- Connects a transformer coil to the insulator above it: 10 kV, 36.4 A.
- Datum: the face of the coil's terminal, an M10 thread whose axis points forward.
- Another conductor's 6 mm thick end lies on that face first, so this one bears 6 mm in front of it.
- Upper end: an M12 stud, also pointing forward, 314 mm higher. The seat there is 51.3 mm in front of the datum.
- The coil rests on soft pads and moves by a millimetre or so as it settles and warms. The insulator is brittle and must not be forced.
- Room: 200 mm to either side.
- It must hold its shape unsupported, in air.
- 1,500 a year.

Stiffness in air, not current, sets the section. Copper tube, 15 mm in diameter with a 3 mm wall, has 113 mm² and carries only 0.3 A/mm².

A straight tube between the two bolts would pass the coil's movement on as a push against the insulator. This one bows to the side, toward a corner 131 mm out, with a 90 mm bend, and so gives a little.

Its ends are pressed flat, which makes lugs of the tube itself: no brazed joint, no extra part. Pressed solid, two walls give a palm 6 mm thick and, with its edges round, 20.1 mm wide: the tube's 113 mm² fill no more. A palm 21.8 mm wide with square edges would take 131 mm². The model has the 20.1 mm but leaves the edges square, which makes 121 mm² of it; the press rounds them. The 20.1 mm leave 3.6 mm of copper on each side of the larger hole, ample for 36.4 A. The holes are 10.5 mm for the coil's bolt and 13 mm for the stud, and the palms are rounded about them.

Both palms face forward, and the bend carries the tube out by the 45.3 mm between their planes.

The model, in build123d:

```python
"""HV lead.

The origin is on the lower hole's axis, in the middle of the palm's thickness: 9 mm in front of the coil terminal's face.
x points up and z forward; the lead bows toward -y, which is to the right as seen from the front.
"""

from build123d import *

GAUGE = {0.5: 0.46, 1.5: 1.52, 3: 3.04, 5: 4.76, 8: 7.94, 10: 9.53, 12: 12.7}  # the stock thickness for each metric one
PACKETS = ((180, 50), (170, 64), (155, 77), (135, 89), (115, 98), (95, 106))  # sheet width and half stack, 323 cm2 net
CORE_Y = PACKETS[-1][1]
TIE_T = 8
TIE_INSULATION_T, TIE_WRAP_T = 5, 0.5
TIE_STACK = TIE_INSULATION_T + TIE_T + 2 * TIE_WRAP_T
CLAMP_D = 50
CLAMP_IN = CORE_Y + TIE_STACK
CLAMP_OUT = CLAMP_IN + CLAMP_D
COIL_Z = 262
FACE_Y = 245
BOSS_H = 25
INSERT_PROUD = 1  # lugs bear on brass, clear of the resin
TERMINAL_Y = FACE_Y + BOSS_H + INSERT_PROUD
TOP_TERMINAL = (0, 590)
POST_Z = 1166
POST_L = 140
POST_TIP_Y = CLAMP_OUT + POST_L
TAG_T = GAUGE[1.5]
TUBE_D, TUBE_WALL = 15, 3
PALM_W, PALM_T, PALM_TAPER = 20.1, 2 * TUBE_WALL, 1.2 * TUBE_D  # the tube pressed flat, its round edges drawn square: lug M10 and lug M12
PALM_SLIT = 0.04  # what is left of the bore where the palm begins
LEAD_PALM = 16
LEAD_BOLTS = (10, 12)
LEAD_BOW, LEAD_BOW_Z, LEAD_STRAIGHT, LEAD_R = 131, 145, 60, 90
LUG_HOLE = {10: 10.5, 12: 13}
NUT_H = {10: 8.4, 12: 10.8}
LEAD_SEAT_Y = POST_TIP_Y + TAG_T + NUT_H[12]


def lead_path():
    end = Vector(POST_Z - COIL_Z - TOP_TERMINAL[1], 0, LEAD_SEAT_Y - TERMINAL_Y - PALM_T)
    rising, falling = Vector(LEAD_BOW_Z, -LEAD_BOW).normalized(), Vector(LEAD_BOW_Z - end.X, -LEAD_BOW).normalized()
    return [Vector(0, 0, 0), rising * LEAD_STRAIGHT, Vector(LEAD_BOW_Z, -LEAD_BOW, end.Z / 2), end + falling * LEAD_STRAIGHT, end]


def tube_ends(path):
    """At each hole a plane that looks along the tube, with its y along the bolt."""
    ways = ((path[0], path[1] - path[0]), (path[-1], path[-2] - path[-1]))
    return [Plane(hole, x_dir=Vector(0, 0, 1).cross(way), z_dir=way) for hole, way in ways]


def round_run(path, radius, palm, d):
    """The round length of a tube, between its two tapers."""
    first, last = (end.offset(palm + PALM_TAPER) for end in tube_ends(path))
    with BuildPart() as run:
        with BuildLine() as line:
            if len(path) > 2:
                FilletPolyline(first.origin, *path[1:-1], last.origin, radius=radius)
            else:
                Line(first.origin, last.origin)
        with BuildSketch(first):
            Circle(d / 2)
        sweep(path=line.line)
    return run.part


def taper(grow):
    """From the flat palm at z = 0 to the round tube."""
    with BuildPart() as piece:
        with BuildSketch():
            Rectangle(PALM_W + 2 * grow, PALM_T + 2 * grow)
        quarters = [Edge.make_circle(TUBE_D / 2 + grow, Plane.XY.offset(PALM_TAPER), start, start + 90) for start in (45, 135, 225, 315)]
        add(Face(Wire(quarters)))
        loft(ruled=True)
    return piece.part


def tapered_run(path, radius, palm, grow):
    with BuildPart() as run:
        add(round_run(path, radius, palm, TUBE_D + 2 * grow))
        with Locations(*[end.offset(palm) for end in tube_ends(path)]):
            add(taper(grow))
    return run.part


path = lead_path()
radius = LEAD_R
palm = LEAD_PALM
threads = LEAD_BOLTS
slot = 0

with BuildPart() as tube:
    add(tapered_run(path, radius, palm, 0))
    add(tapered_run(path, radius, palm, PALM_SLIT / 2 - TUBE_WALL), mode=Mode.SUBTRACT)
    for end, thread in zip(tube_ends(path), threads):
        with BuildSketch(Plane(end.origin, x_dir=end.z_dir, z_dir=(0, 0, 1))):
            Circle(PALM_W / 2)
            Rectangle(palm, PALM_W, align=(Align.MIN, Align.CENTER))
            if slot:
                SlotCenterToCenter(slot, LUG_HOLE[thread], mode=Mode.SUBTRACT)
            else:
                Circle(LUG_HOLE[thread] / 2, mode=Mode.SUBTRACT)
        extrude(amount=PALM_T / 2, both=True)

result = tube.part
```
